- Thin sheet covers, a housing door and an operator panel must come off for service and go back many times. This part gives their screws a firm thread.
- It stands on the inner face of a side plate, 3 or 6 mm thick, and the cover lies flat against it.
- The covers have two 5.5 mm holes for M5 screws, 110 apart and 10 from the side plate's inner face.
- The screws are 12 long; the covers are 1.5 to 5 thick.
- Smallest place: 170 mm of clear height.
- Load: up to 5 kg of cover on one bar.
- It is welded to its side plate and coated together with it.
- 600 a year. One design should serve every place, left and right.

One bar for ten places has to be symmetrical. I use 20 x 20 square S235 bar, so a thread on its centre line comes 10 mm from the side plate whichever way round the bar is fixed.

It is sawn to 150 mm, which fits the 170 mm place. The two M5 threads are 110 apart and 20 from each end. They go right through, so they can be tapped from either side and chips fall out. They are plugged for coating, as paint in them would jam the screws.

Under the thickest cover, 5 mm, a 12 mm screw still engages 7 mm, or 1.4 diameters. The side plate's own edge, 3 or 6 mm thick, has no room for a sound M5 thread. The load itself is trivial. At 600 a year, sawing, drilling and tapping need no tooling.

CAD program (FreeCAD, mm):

```python
"""Fixing bar. It stands on z = 0 with its centre line on the z axis; the side plate's inner face lies at x = 10 or -10, the cover at y = 10."""

import FreeCAD as App
import Part
from FreeCAD import Vector

BAR, BAR_L, BAR_PITCH = 20, 150, 110  # tapped bars that take the covers' screws
Y = Vector(0, 1, 0)

BAR_ZS = ((BAR_L - BAR_PITCH) / 2, (BAR_L + BAR_PITCH) / 2)

piece = Part.makeBox(BAR, BAR, BAR_L, Vector(-BAR / 2, -BAR / 2, 0))
for z in BAR_ZS:
    piece = piece.cut(Part.makeCylinder(5 / 2, BAR, Vector(0, -BAR / 2, z), Y))

result = piece
Part.show(result)
```
